- Covers the middle bone of a soft finger, and brings air from a side tube to the joint beyond it.
- Datum: lower end of the link, on the gripping face; z toward the tip, y toward the back. The link is 15 mm long and 21 × 16 mm in section.
- Inside it: a printed frame with two end plates, 19 × 15 × 1.4 mm, their outer faces at z 0.6 and 14.4. A front wall, whose outer face at y 0 must stay bare for glue, and a middle web join them. Each plate has 2.5 mm holes at x ±6.2, y 10, and the upper one a 6.2 mm hole at y 8.3.
- Joints: silicone, bonded to both ends, up to 0.11 N m. Pegs, 2 mm across, enter the plates at x ±7, y 2.1. The upper joint's stub, 5 mm across and 5 mm long, enters at y 8.3.
- Tube: 3.2 mm outside, 48 kPa. It leaves on the −x side and must pass behind the next finger in a fist.
- 20 a year, dry laboratory.

One casting does three jobs here: skin, bonding face and air passage. Silicone is poured round the primed frame and fills it. It runs through the 2.5 mm holes in the plates, so it is locked in place as well as stuck.

The ends get a 0.6 mm film for the joints to bond to, with 3 mm openings for the pegs. The sides and back get 1 mm, and the front wall stays bare.

From the upper end a 5 mm socket takes the stub, and a 3.4 mm bore goes on below it. Half way along the link this meets the side port.

The port is raked 45 degrees toward the back, so its tube starts out behind the next finger and not against it. Its bore is 2.8 mm and grips the tube by an eighth. A cone that narrows from 8.4 to 4.4 mm supports the port out to its mouth, 16 mm from the stub's axis.

CAD program (FreeCAD, mm):

```python
"""Middle jacket."""

import math

import FreeCAD as App
import Part
from FreeCAD import Vector

PLAY = 0.3
FINGER_W, FINGER_D, BACK_R, FRONT_R, SKIN_T = 21, 16, 5, 0.6, 1
MIDDLE_L = 15
BONE_END, BONE_FRONT, WEB_T, WEB_Y = 1.4, 1.5, 2, 13
FILM_T = 0.6  # sealant bonds each joint to the PLA: here it is a film of the jacket, cast on the primed bone and keyed through it
KEY_D = 2.5
KEY_X = 6.2
KEY_Y = 10
PEG_X = 7
PEG_Y = 2.1
PIN_SHOULDER_D = 3
PEGS = [(-PEG_X, PEG_Y), (PEG_X, PEG_Y)]
STUB_Y, STUB_D, STUB_BORE, STUB_L = 8.3, 5, 2.8, 5  # the bore, like each side port, grips its tube by an eighth
STUB_HOLE = STUB_D + 2 * FILM_T
TUBE_D = 3.2
PORT_DROP, PORT_REACH = 7.5, 16  # from a bone's outer end to its side port, and from the stub's axis to the port's mouth
PORT_RAKE = 45  # degrees toward the back, so that in a fist each tube passes behind the next finger
CONE_D, CONE_TIP_D, CONE_L = 8.4, 4.4, 10  # the cone round a port starts under the skin


def finger(length, inset=0.0):
    """A length of the digit, drawn in by inset at the sides and back."""
    width, depth = FINGER_W - 2 * inset, FINGER_D - inset
    body = Part.makeBox(width, depth, length, Vector(-width / 2, 0, 0))
    upright = [e for e in body.Edges if e.BoundBox.ZLength > length / 2]
    body = body.makeFillet(BACK_R - inset, [e for e in upright if e.CenterOfMass.y > depth / 2])
    if not inset:
        upright = [e for e in body.Edges if e.BoundBox.ZLength > length / 2]
        body = body.makeFillet(FRONT_R, [e for e in upright if e.CenterOfMass.y < 0.01])
    return body


def make_bone(length):
    """Two end plates on a front wall, with a web between them."""
    bone = finger(length - 2 * FILM_T, SKIN_T).translated(Vector(0, 0, FILM_T))
    inner = FILM_T + BONE_END
    between = length - 2 * inner
    bone = bone.cut(Part.makeBox(FINGER_W, FINGER_D, between, Vector(-FINGER_W / 2, BONE_FRONT, inner)))
    web = Part.makeBox(WEB_T, WEB_Y - BONE_FRONT, between, Vector(-WEB_T / 2, BONE_FRONT, inner))
    bone = bone.fuse(web).removeSplitter()
    for x in (-KEY_X, KEY_X):
        bone = bone.cut(Part.makeCylinder(KEY_D / 2, length, Vector(x, KEY_Y, 0)))
    stub_depth = PORT_DROP + TUBE_D
    bone = bone.cut(Part.makeCylinder(STUB_HOLE / 2, stub_depth, Vector(0, STUB_Y, length - stub_depth)))
    bone = bone.cut(Part.makeBox(WEB_T, FINGER_D, stub_depth - inner, Vector(-WEB_T / 2, STUB_Y, length - stub_depth)))
    return bone.removeSplitter()


def stub_socket(length):
    """The socket for a joint's stub, and the bore under it."""
    bore_depth = PORT_DROP + STUB_BORE / 2 + PLAY
    socket = Part.makeCylinder(STUB_D / 2, STUB_L, Vector(0, STUB_Y, length - STUB_L))
    bore = Part.makeCylinder(STUB_BORE / 2 + PLAY, bore_depth, Vector(0, STUB_Y, length - bore_depth))
    return socket.fuse(bore).removeSplitter()


length = MIDDLE_L

# The side port runs outward from the stub's axis
port_start = Vector(0, STUB_Y, length - PORT_DROP)
rake = math.radians(PORT_RAKE)
outward = Vector(-math.cos(rake), math.sin(rake), 0)

cone = Part.makeCone(CONE_D / 2, CONE_TIP_D / 2, CONE_L, port_start + outward * (PORT_REACH - CONE_L), outward)
jacket = finger(length).fuse(cone).removeSplitter()

jacket = jacket.cut(make_bone(length))
jacket = jacket.cut(stub_socket(length))
jacket = jacket.cut(Part.makeCylinder(STUB_BORE / 2, PORT_REACH, port_start, outward))

# Peg shoulders pass through the film at both ends
for x, y in PEGS:
    for z in (0, length - FILM_T):
        jacket = jacket.cut(Part.makeCylinder(PIN_SHOULDER_D / 2, FILM_T, Vector(x, y, z)))

result = jacket.removeSplitter()
Part.show(result)
```
